An operator walks ahead of a 337 kg battery cart and leads it by two grips, one on each side of an upright steering tube. This part is one grip. It joins the flat side of the tube, which is 40 mm square with 2 mm walls. The tube's end, 900 mm above the floor, carries push-buttons that the thumb must reach and that must stay clear. Gloved hands grip it at different heights and pull with up to 300 N in any direction, at the outermost point at worst. The cart works indoors. Each cart has two, so 600 are made a year.

A closed loop gives a hand several places to hold and has no free end to catch clothing. I bend it from 22 × 2 mm S235 tube, a comfortable thickness for a gloved hand, and weld both ends to the steering tube's side.

The upper leg runs level 20 mm below the tube's end, clear of the buttons, and has 121 mm of straight grip. The loop reaches 165 mm out to its centre line and is 182 mm high, so 160 mm stay open inside. Its lower outer corner is cut off at a slant. All bends have a 44 mm radius, twice the tube's diameter, so one bending tool makes them.

If one leg carried the whole 300 N at 165 mm, the weld end would see 49.5 N m / 577 mm³ = 86 N/mm².

The part in build123d (millimetres):

```python
"""Handle loop."""

from build123d import *

LOOP_D, LOOP_WALL, LOOP_BEND = 22, 2, 44
LOOP_LINE = [(20, 880), (185, 880), (185, 778), (118, 698), (20, 698)]


def holes(d, spots):
    with Locations(*spots):
        Circle(d / 2, mode=Mode.SUBTRACT)


with BuildPart() as loop:
    with BuildLine(Plane.YZ) as path:
        FilletPolyline(*LOOP_LINE, radius=LOOP_BEND)
    with BuildSketch(Plane(path.line @ 0, z_dir=path.line % 0)):
        Circle(LOOP_D / 2)
        holes(LOOP_D - 2 * LOOP_WALL, [(0, 0)])
    sweep(path=path.line)

result = loop.part
```
